Design the seat for a small robot arm in a kiosk, 150 a year. The arm's round foot, 130 mm across, stands on it. From the foot's centre, four M8 x 20 screws come down on a 110 mm circle at 45° to the sides, through 10 mm of foot, and two 6 mm dowels stand on the same circle to left and right. A loose bundle of leads, 8.5 mm thick, rises through the centre. Two steel beams run front to back with their facing sides 134 mm apart, and the seat's top must be flush with theirs under a 2 mm deck sheet. The arm weighs about 10 kg and reacts with up to 63 N m. A replacement arm must find its old position.

The foot nearly fills the gap between the beams, so the seat is a plain steel plate, 134 x 160, welded to them along its two long edges. The 160 leaves 15 mm beyond the foot at front and rear.

Thickness follows from the screws. They reach 10 mm below the foot, and a 10 mm plate gives M8 a thread of 1.25 diameters with no nuts to hold from underneath. Under 63 N m the bolt pairs, 78 mm apart, pull with about 400 N a screw, which is little for M8.

The outline and a 40 mm cable hole are laser cut; the hole leaves room to draw the leads in with their ends on. The four threads and two reamed dowel holes are made in a drill jig, as a laser edge is too rough to place a dowel. The dowels let a new arm use the old taught positions, but only if its foot goes on the right way round: dowels straight across from each other would also match a foot turned by 180°, which would swing the arm to the wrong side. So the left dowel hole lies 10° round the circle toward the rear. A turned foot then misses the dowels by 9.6 mm, and the foot fits one way only. The foot's designer is asked to move its left dowel hole by the same 10°, and no plate is drilled before that is settled, as a foot with its holes straight across would not go on at all. The plate has a right way round too, so it is drilled first, and pins in both dowel holes set it in the welding jig. A turned plate would drop on the same two pins, but 9.6 mm further to the rear, so a stop close behind the rear edge keeps it out.

The model, in CadQuery:

```python
"""Arm plate."""

from math import cos, radians, sin
import cadquery as cq

ARM_PLATE = (134, 160, 10)
FOOT_BOLTS = 110


def polar(r, angle):
    return r * cos(radians(angle)), r * sin(radians(angle))


def circle(pcd, count, start=0):
    return [polar(pcd / 2, start + 360 * k / count) for k in range(count)]


FOOT_BOLT_AT = circle(FOOT_BOLTS, 4, 45)
FOOT_DOWEL_AT = [polar(FOOT_BOLTS / 2, angle) for angle in (0, 170)]  # the left one lies 10° toward the rear (+y), so that the foot fits one way only

piece = (
    cq.Workplane("XY")
    .rect(*ARM_PLATE[:2])
    .circle(20)
    .extrude(ARM_PLATE[2])
    .faces(">Z")
    .workplane(origin=(0, 0, ARM_PLATE[2]))
    .pushPoints(FOOT_BOLT_AT)
    .hole(8)
    .faces(">Z")
    .workplane(origin=(0, 0, ARM_PLATE[2]))
    .pushPoints(FOOT_DOWEL_AT)
    .hole(6)
)

result = piece
```
